- Fixed sleeve under a mower's carriage plate: it carries the cutter's lower bearing and keeps weeds from winding on the shaft.
- Datum: underside of the carriage plate, depths downward.
- Carriage plate: 5 mm thick, hole 56.3 mm. Above it sits the motor can, bore 56 mm, whose M4 screws come down at ±36.5, ±9 mm.
- Motor: rotor 50 mm across, ending at depth 19.
- Bearing 20 × 32 × 7, lower face at depth 44.
- Cutter hub: 23 mm neck below the bearing, then a 50 mm flange from depth 48.5.
- The can must be free to shift slightly until the shaft has lined the motor up.
- Load: 260 N, turning at 4,500 rpm, if a blade is lost.
- Wet grass and soil; 50 a year.

The bearing has to run true to the shaft, so this is a turned part in 6061. Pilot, bearing seat and circlip groove are cut in one chucking. The seat is 0.015 mm under 32 mm, and the circlip holds the bearing down on a lip of 29 mm bore.

To keep weeds out, the nose ends at depth 47, only 1.5 mm above the turning flange. It is 42 mm across, leaving 5 mm of wall round the bearing for the 260 N. Above it the body widens to 58 mm, with a 52 mm bore that clears the rotor by 1 mm.

An 86 mm flange, 6 mm thick, takes the four M4 threads. The 55.5 mm pilot passes the carriage plate and enters the can by 3 mm. Its 0.25 mm of play a side is what lets the can shift before it is tightened.

Water that gets in would stand on the bearing, so two 3 mm weep holes lie just above it.

CAD program (build123d, mm):

```python
"""Drum. Carries the spindle bearing, and keeps weeds from winding on the shaft. The can floats on its pilot, and is screwed tight once the cutter hub has lined the motor up.
Heights run upward from the ground, with the carriage at the top of its travel; the carriage plate's underside is at z = 149."""

from build123d import *

LEAD = 0.5  # lead-in chamfers
SNUG = 0.015
DECK_Z = 149
DECK_T = 5
DECK_TOP = DECK_Z + DECK_T
CAN_H = 45
CAN_BORE = 56
CAN_LID = 4
CAN_FLANGE_D = 86
CAN_BOLTS = (73, 18)
MOTOR_L = 65
MOTOR_TOP = DECK_TOP + CAN_H - CAN_LID
MOTOR_Z = MOTOR_TOP - MOTOR_L
DRUM_Z, DRUM_FLANGE_T, DRUM_BORE, DRUM_NOSE_D, DRUM_LIP, DRUM_PILOT_H = 102, 6, 52, 42, 29, 8
SPINDLE_OD = 32
SPINDLE_W = 7
SPINDLE_Z = 105
RING_GROOVE = 33.7
RING_SLOT = 1.3
WEEP_D, WEEP_Z = 3, SPINDLE_Z + SPINDLE_W + 2
DOWN = (Align.CENTER, Align.CENTER, Align.MAX)
CUT = Mode.SUBTRACT


def corners(pitch, x=0, y=0):
    return [(x + i * pitch[0] / 2, y + j * pitch[1] / 2) for i in (-1, 1) for j in (-1, 1)]


def section(points):
    """The half section (diameter, height) of a round piece."""
    with BuildSketch(Plane.XZ) as half:
        Polygon(*[(d / 2, z) for d, z in points], align=None)
    return half.sketch


DRUM_TOP, DRUM_FLOOR, DRUM_PILOT, RING_Z = DECK_Z + DRUM_PILOT_H, MOTOR_Z - 2, CAN_BORE - 0.5, SPINDLE_Z + SPINDLE_W
DRUM_LOWER = [(DRUM_NOSE_D - 2, DRUM_Z), (DRUM_NOSE_D, DRUM_Z + 1), (DRUM_NOSE_D, DRUM_FLOOR - 11), (DRUM_BORE + 6, DRUM_FLOOR - 3), (DRUM_BORE + 6, DECK_Z - DRUM_FLANGE_T),
              (CAN_FLANGE_D, DECK_Z - DRUM_FLANGE_T)]
DRUM_UPPER = [(DRUM_PILOT - 2 * LEAD, DRUM_TOP), (DRUM_PILOT, DRUM_TOP - LEAD), (DRUM_PILOT, DECK_Z), (CAN_FLANGE_D, DECK_Z)]
DRUM_INSIDE = [(DRUM_BORE + 2 * LEAD, DRUM_TOP), (DRUM_BORE, DRUM_TOP - LEAD), (DRUM_BORE, DRUM_FLOOR), (SPINDLE_OD + 2, DRUM_FLOOR), (SPINDLE_OD - SNUG, DRUM_FLOOR - 1), (SPINDLE_OD - SNUG, SPINDLE_Z), (DRUM_LIP, SPINDLE_Z), (DRUM_LIP, DRUM_Z)]

with BuildPart() as drum:
    revolve(section([*DRUM_LOWER, *DRUM_UPPER[::-1], *DRUM_INSIDE]), Axis.Z)
    revolve(section([(DRUM_LIP, RING_Z), (RING_GROOVE, RING_Z), (RING_GROOVE, RING_Z + RING_SLOT), (DRUM_LIP, RING_Z + RING_SLOT)]), Axis.Z, mode=CUT)
    with Locations(*[(*p, DECK_Z) for p in corners(CAN_BOLTS)]):
        Cylinder(4 / 2, DRUM_FLANGE_T, align=DOWN, mode=CUT)
    with Locations((0, 0, WEEP_Z)):
        Cylinder(WEEP_D / 2, DRUM_BORE, rotation=(90, 0, 0), mode=CUT)  # two weep holes, just over the bearing

result = drum.part
```
